- Carries motor, gears and drive bearing of a robot vacuum's main brush, and closes the end of the brush's trough.
- Datum: the brush axis, at the trough's end face, with distances outward.
- Trough: 48 mm wide, from 13.5 below the axis to 23.5 above. Its two 2.9 mm screws are 27.2 ahead and behind, 5 above the axis.
- Motor: 27.7 mm across, on the trough's side of the end face. Its axis is 41.6 from the brush's, upward and 37 degrees forward. It has a 10 mm boss and two M2.5 screws, 8 mm to each side.
- Two gear pins, 2 mm, stand on the line between the axes, at 17.1 and 33.35. Gears reach 11.7 mm from the pins, 11.2 from the brush axis and 11.7 outward.
- Ball bearing 10 x 19 x 5, centred on the end face.
- The brush ends 4.7 mm inside the end face. A felt washer on its end, 20 mm across and 1 mm thick, runs against this part and keeps hair from the bearing.
- A wheel housing stands 19 mm outward.
- Up to 0.12 N m at the brush. Hair and fine dust.
- 50,000 a year.

Gear spacing, bearing and motor all depend on this one piece, so it is moulded in stiff PA6-GF30. All seats then come from the same steel.

A back plate, 2.5 mm thick and cut to the trough's section, closes the trough and carries the two screw holes. On it stands an oblong box with a 15.4 mm outer radius and 2 mm walls. That leaves about 13 mm inside for gears of 11.7. The rim is at 14 mm, within the 19 mm available once a lid is on.

The bearing's seat is 18.92 mm, a press fit, with a lip at its inner end. It sits in a collar that reaches 3.7 mm into the trough, which saves width outside and meets the brush's felt washer. The pins press into 1.98 mm holes. The motor's boss centres it in a 10.1 mm hole. Three bosses on the flanks take the lid's screws, outside the grease.

The part in build123d (millimetres):

```python
"""Brush gear case. Origin on the brush axis, at the trough's end face; x points to the motor, z outward.

The trough's section and its screws are given in the robot's side view: y to the rear, z up from the floor.
"""

import math
from build123d import *

WALL = 2.0  # wall of what is hidden
DRAFT = 1.0
RIB_DRAFT = 0.6
PRESS = 0.08  # interference of a seat in plastics
BIG, SMALL = 2.9, 2.2
PILOT = {BIG: 2.3, SMALL: 1.75}
CLEAR = {BIG: 3.3, SMALL: 2.6}
BOSS = {BIG: 6.5, SMALL: 5.4}
BRUSH_MOTOR = dict(d=27.7, long=37.8, boss=10.0, shaft=2.3, out=12.0, screws=8.0)
IDLER_STAGE, BRUSH_FAST_STAGE, BRUSH_STAGE = (0.5, 12, 21), (0.5, 21, 44), (0.6, 21, 36)
LEVEL = (3.0, 6.5, 10.0)  # the three planes of gears over the motor's face
PIN_D = 2.0  # the gears' pins are shut in between case and lid
BRUSH_PIN_Z = (0.7, 0.7)
BOX_RIM = 14.0
BOX_R = 15.4
BOX_PARTING = 2.5


def centres(stage):
    return stage[0] * (stage[1] + stage[2]) / 2


def shafts(*stages):
    """Places of the shafts along a straight train, from its output to its motor."""
    return [sum(centres(s) for s in stages[:k]) for k in range(len(stages) + 1)]


BRUSH_TRAIN = shafts(BRUSH_STAGE, BRUSH_FAST_STAGE, IDLER_STAGE)
ROLLER_Y = 6.0
ROLLER_Z = 19.0
TROUGH_R, TROUGH_X, TROUGH_Z = 21.5, (-82.5, 82.0), 5.5
FRAME_PIVOT = (-44.0, 24.0)
BRUSH_LEAN, BRUSH_SCREW_Y = 37.0, 27.2
BRUSH_EARS = [(40.0, -16.9), (1.0, -16.9), (8.0, 16.9)]


def sin(angle):
    return math.sin(math.radians(angle))


def cos(angle):
    return math.cos(math.radians(angle))


BRUSH_PLANE = Plane(origin=(TROUGH_X[1], ROLLER_Y, ROLLER_Z), x_dir=(0, -sin(BRUSH_LEAN), cos(BRUSH_LEAN)), z_dir=(1, 0, 0))


def outline(*corners):
    """A closed sketch through corners (x, y) or (x, y, radius)."""
    points = [c[:2] for c in corners]
    if sum(a[0] * b[1] - a[1] * b[0] for a, b in zip(points, points[1:] + points[:1])) < 0:
        points.reverse()
    with BuildSketch() as sketch:
        Polygon(*points, align=None)
        for x, y, radius in (c for c in corners if len(c) > 2 and c[2]):
            fillet(sketch.vertices().sort_by_distance((x, y, 0))[0], radius)
    return sketch.face()


def rect(x0, x1, y0, y1, radius=0):
    with BuildSketch() as sketch:
        with Locations(((x0 + x1) / 2, (y0 + y1) / 2)):
            if radius:
                RectangleRounded(abs(x1 - x0), abs(y1 - y0), radius)
            else:
                Rectangle(abs(x1 - x0), abs(y1 - y0))
    return sketch.face()


def centred(length, width, radius=0, at=(0, 0)):
    return rect(at[0] - length / 2, at[0] + length / 2, at[1] - width / 2, at[1] + width / 2, radius)


def disc(d, at=(0, 0)):
    with BuildSketch() as sketch:
        with Locations(at):
            Circle(d / 2)
    return sketch.face()


def pear(r0, r1, length):
    """Two circles on the x axis and their tangents."""
    c = (r0 - r1) / length
    s = math.sqrt(1 - c * c)
    with BuildSketch() as sketch:
        with BuildLine():
            ThreePointArc((r0 * c, r0 * s), (-r0, 0), (r0 * c, -r0 * s))
            Line((r0 * c, -r0 * s), (length + r1 * c, -r1 * s))
            ThreePointArc((length + r1 * c, -r1 * s), (length + r1, 0), (length + r1 * c, r1 * s))
            Line((length + r1 * c, r1 * s), (r0 * c, r0 * s))
        make_face()
    return sketch.face()


def prism(sketch, z0, z1, draft=DRAFT, on=Plane.XY):
    """The sketch extruded from z0, where it is widest, to z1."""
    way = (0, 0, abs(z1 - z0))
    solid = Solid.extrude_taper(sketch, way, draft) if draft else Solid.extrude(sketch, way)
    return (solid if z1 > z0 else solid.mirror(Plane.XY)).moved(on.location * Pos(0, 0, z0))


def pad(sketch, z0, z1, draft=DRAFT, on=Plane.XY):
    add(prism(sketch, z0, z1, draft, on))


def pocket(sketch, z0, z1, draft=DRAFT, on=Plane.XY):
    add(prism(sketch, z0, z1, draft, on), mode=Mode.SUBTRACT)


def parted(sketch, z0, z, z1, draft=DRAFT):
    """A pad that is widest at the parting z."""
    add([prism(sketch, z, z0, draft), prism(sketch, z, z1, draft)])


def hole(d, z0, z1, at=(0, 0), on=Plane.XY, lead=0.0):
    """A straight hole from z0 to z1, with a lead-in chamfer at z0."""
    way = math.copysign(lead, z1 - z0)
    mouth = [(d / 2 + lead, z0), (d / 2, z0 + way)] if lead else [(d / 2, z0)]
    add(turned((0, z0), *mouth, (d / 2, z1), (0, z1)).moved(on.location * Pos(*at)), mode=Mode.SUBTRACT)


def turned(*corners, arc=360):
    """A section (r, z) revolved about z; a part of a ring lies evenly to both sides of -y."""
    solid = Solid.revolve(Plane.XZ * outline(*corners), arc, Axis.Z)
    return solid if arc == 360 else solid.rotate(Axis.Z, -90 - arc / 2)


def screw_boss(size, z0, z1, depth, draft=RIB_DRAFT):
    """A boss from its root z0 to z1, with the pilot hole of a thread-forming screw."""
    pad(disc(BOSS[size]), z0, z1, draft)
    pilot(size, z1, z1 - math.copysign(depth, z1 - z0))


def pilot(size, z0, z1):
    """The cored hole of a thread-forming screw that enters at z0."""
    pocket(disc(PILOT[size]), z0, z1, RIB_DRAFT)


def case_walls(radii, train, rim, parting, ears):
    parted(pear(*radii, train[-1]), 0, parting, rim)
    with Locations(*ears):
        screw_boss(SMALL, parting, rim, rim - parting)


def case_room(radii, train, rim, motor, heights, pins):
    """Hollows a gear case, and gives it the seats of its two pins and of its motor."""
    pocket(pear(radii[0] - WALL, radii[1] - WALL, train[-1]), rim, WALL)
    for x, height, start in zip(train[1:3], heights, pins):
        pad(disc(4.4, (x, 0)), WALL, height - 0.2, 2)
        hole(PIN_D - 0.02, height - 0.2, start, (x, 0), lead=0.3)
    hole(motor["boss"] + 0.1, 0, WALL, (train[-1], 0), lead=0.3)
    with Locations(*motor_screws(train, motor)):
        hole(2.8, 0, WALL)


def motor_screws(train, motor):
    return [(train[-1], s * motor["screws"]) for s in (1, -1)]


TROUGH_HALF, TROUGH_TOP = TROUGH_R + 2.5, ROLLER_Z + TROUGH_R + WALL
BRUSH_SCREWS = [(ROLLER_Y + s * BRUSH_SCREW_Y, FRAME_PIVOT[1]) for s in (1, -1)]


def trough_section():
    half = [(TROUGH_HALF - 0.3, TROUGH_Z, 0), (TROUGH_HALF, FRAME_PIVOT[1], 0), (TROUGH_HALF - 0.3, TROUGH_TOP, 18)]
    return outline(*[(ROLLER_Y + y, z, r) for y, z, r in half], *[(ROLLER_Y - y, z, r) for y, z, r in half[::-1]])


side_view = Plane(BRUSH_PLANE.location.inverse() * Plane.YZ.offset(TROUGH_X[1]).location)
with BuildPart() as case:
    case_walls((BOX_R, BOX_R), BRUSH_TRAIN, BOX_RIM, BOX_PARTING, BRUSH_EARS)
    pad(trough_section(), 0, BOX_PARTING, 0, side_view)  # closes the trough
    pad(centred(2 * BRUSH_SCREW_Y + 6.4, 6.4, 3, (ROLLER_Y, FRAME_PIVOT[1])), 0, BOX_PARTING, 0, side_view)
    for at in BRUSH_SCREWS:
        hole(CLEAR[BIG], 0, BOX_PARTING, at, side_view)
    case_room((BOX_R, BOX_R), BRUSH_TRAIN, BOX_RIM, BRUSH_MOTOR, LEVEL[:1] * 2, BRUSH_PIN_Z)
    pad(disc(23), WALL + 0.5, -3.7)
    hole(19 - PRESS, WALL + 0.5, -2.5, lead=0.3)  # seat of the 6800 bearing
    hole(15, 0, -3.7)

result = case.part
```
